Design the terminal at each end of a row of four AA cells in a toy's battery box: 40,000 a year, one for plus and one for minus in each box.

1. It stands in a slot 11.7 mm wide and 1.2 mm thick. The cell's axis is 7 mm above the slot's floor.
2. As plus it meets a cap 5.1 mm across. As minus it carries a soldered coil spring, 5.8 mm inside, pressing with 5 N.
3. A plastic wall backs it up to 9.5 mm above the floor. The box can hold it down at that height, at an edge.
4. The supply wire, or a fuse lead 0.5 mm thick, arrives from behind, over that wall, and is soldered on.
5. The lid's inside is 16 mm above the floor.
6. It carries 1.2 A.

One shape serves both poles, so one die makes all 40,000. The piece is stamped from 0.5 mm brass C260 and nickel-plated, for soldering and for clean contact.

The lower part is 11.4 mm wide. It steps in by 1.8 mm a side at 9.5 mm, where the box can hold it. One embossed button, 1 mm high and 3.6 mm across its top, meets the plus cap. Its 5.6 mm base fits inside the spring.

The joint has to lie above the backing wall, so a solder tag 3.6 mm wide rises to 15.6 mm, 0.4 mm under the lid. Its 1.6 mm hole is 13.8 mm up, with 1 mm of metal at each side and above. It takes the stripped wire, and is also the die's pilot, so the strip needs no other hole. The fuse lead fits flat on the tag's back, beside the hole.

The part in CadQuery (millimetres):

```python
"""End contact. With a solder tag for the lead.

It lies on its back: y is the height above the slot's floor, and the button rises along z.
BAY_Z and CONTACT_FOOT are heights from the top of the backing wall.
"""

import cadquery as cq

WALL = 2
TRAY_H = 12.5
BAY_Z = -2.5
STRIP, CONTACT_H = 0.5, 13
END_W = 11.4
CONTACT_R = 0.5
SHOULDER_W = 1.8  # step in each edge of the contact, level with the backing wall's top
DIMPLE_D, DIMPLE_H = 3.6, 1
TAG_W, TAG_TOP, TAG_HOLE, TAG_HOLE_Y = 3.6, 15.6, 1.6, 13.8
CONTACT_FOOT = WALL - TRAY_H + 1
DIMPLE_Y = BAY_Z - CONTACT_FOOT


def dimples(body, places):
    """An embossed button at each place: it meets a cell's plus cap or centres a spring."""
    button = cq.Solid.makeCone(DIMPLE_D / 2 + DIMPLE_H, DIMPLE_D / 2, DIMPLE_H)
    for x in places:
        body = body.union(cq.Workplane(obj=button.translate(cq.Vector(x, DIMPLE_Y, STRIP))))
    for x in places:
        body = body.cut(cq.Workplane(obj=button.translate(cq.Vector(x, DIMPLE_Y, 0))))
    return body


def contact_corners(width, tag=False):
    """The outline of a contact, stepped at each edge so that the box can hold it down."""
    half = width / 2
    right = [(half, 0), (half, -CONTACT_FOOT), (half - SHOULDER_W, -CONTACT_FOOT), (half - SHOULDER_W, CONTACT_H)]
    right += [(TAG_W / 2, CONTACT_H), (TAG_W / 2, TAG_TOP)] if tag else []
    return right + [(-x, y) for x, y in reversed(right)]


contact = (
    cq.Workplane("XY")
    .polyline(contact_corners(END_W, tag=True))
    .close()
    .extrude(STRIP)
    .edges("|Z")
    .fillet(CONTACT_R)
    .faces(">Z")
    .workplane(origin=(0, TAG_HOLE_Y, 0))
    .hole(TAG_HOLE)
)

result = dimples(contact, (0,))
```
